Wanted: the rigid wheel body for a 5 kg pipe crawler. It carries a rubber tyre and bolts to a driven pulley.

Datum: the pulley's flat seat, measured outward.
- Pulley: a 29.96 mm spigot stands 16 mm out of the seat; three M4 threads, 8 mm deep, on a 42 mm circle; the seat face is 54 mm across.
- Tyre: nitrile rubber, 100 mm outside, 13 mm wide, middle at 8 mm. It is vulcanised in place and must not roll off sideways.
- Room: the metal must miss the wall of a 200 mm pipe, so it stays under 89 mm in diameter and within 16.5 mm of the seat. Screw heads must not stick out.
- Loads: 250 N knock on the tyre, 2.4 N m of torque.
- Wet grit and sewage.
- 800 a year.

Everything about this part is round except three holes, so it is turned from 6061 bar, drilled and anodised. It weighs about 0.1 kg.

The tyre sits in a channel 13 mm wide and 5 mm deep. The rim's 1.5 mm edges hold it sideways, so the bond does not work alone when the crawler skids round. The rim's outside is 88 mm, which keeps metal off the pipe wall. Under the tyre the rim is 5 mm thick, thinning toward the outer edge, where the dish flares from 68 to 74 mm and lets dirt out.

A 5 mm web lies against the pulley's seat, and the M4 heads stand on it well inside the 16 mm width. The 30 mm bore centres the wheel on the spigot, so the screws only clamp and drive: 2.4 N m at 21 mm radius is 38 N each.

CAD program (FreeCAD, mm):

```python
"""Wheel. z runs outward from the crawler's centre plane; the pulley's seat lies at z = 49."""

import math
import FreeCAD as App
import Part
from FreeCAD import Vector

CLEAR = {1.6: 1.8, 2: 2.4, 2.5: 2.9, 3: 3.4, 4: 4.5, 5: 5.5}  # ISO 273 clearance holes
LEAD_IN = 0.5
WHEEL_D = 100
TRACK = 114
TYRE_W, RIM_W, RIM_D, BED_D = 13, 16, 88, 78
WHEEL_IN, WHEEL_OUT = TRACK / 2 - RIM_W / 2, TRACK / 2 + RIM_W / 2
WEB_OUT, DISH_D, PILOT_D, WHEEL_PCD = WHEEL_IN + 5, 68, 30, 42


def bevelled(points):
    """(diameter, z) points of a turned outline; a third number chamfers that corner."""
    out = []
    for k, (d, z, *size) in enumerate(points):
        if not size:
            out.append((d, z))
            continue
        for other in (points[k - 1], points[(k + 1) % len(points)]):
            dr, dz = (other[0] - d) / 2, other[1] - z
            step = size[0] / math.hypot(dr, dz)
            out.append((d + 2 * dr * step, z + dz * step))
    return out


def half_section(points):
    corners = [Vector(d / 2, 0, z) for d, z in bevelled(points)]
    return Part.Face(Part.makePolygon(corners + corners[:1]))


def band(d0, d1, z0, z1):
    """The section of a ring or of a turned groove."""
    return half_section([(d0, z0), (d1, z0), (d1, z1), (d0, z1)])


def turned(section):
    return section.revolve(Vector(0, 0, 0), Vector(0, 0, 1), 360)


def around(pcd, count, start=0):
    turns = [math.radians(start + 360 * k / count) for k in range(count)]
    return [(pcd / 2 * math.cos(a), pcd / 2 * math.sin(a)) for a in turns]


WHEEL_OUTLINE = [(PILOT_D, WHEEL_IN, LEAD_IN), (RIM_D, WHEEL_IN, LEAD_IN), (RIM_D, WHEEL_OUT, LEAD_IN), (DISH_D + 6, WHEEL_OUT), (DISH_D, WHEEL_OUT - 3),
                 (DISH_D, WEB_OUT), (PILOT_D, WEB_OUT)]
TYRE_SPAN = (TRACK / 2 - TYRE_W / 2, TRACK / 2 + TYRE_W / 2)

wheel = turned(half_section(WHEEL_OUTLINE))
wheel = wheel.cut(turned(band(BED_D, WHEEL_D, *TYRE_SPAN)))
for x, y in around(WHEEL_PCD, 3):
    wheel = wheel.cut(Part.makeCylinder(CLEAR[4] / 2, WEB_OUT - WHEEL_IN, Vector(x, y, WHEEL_IN)))

result = wheel
Part.show(result)
```
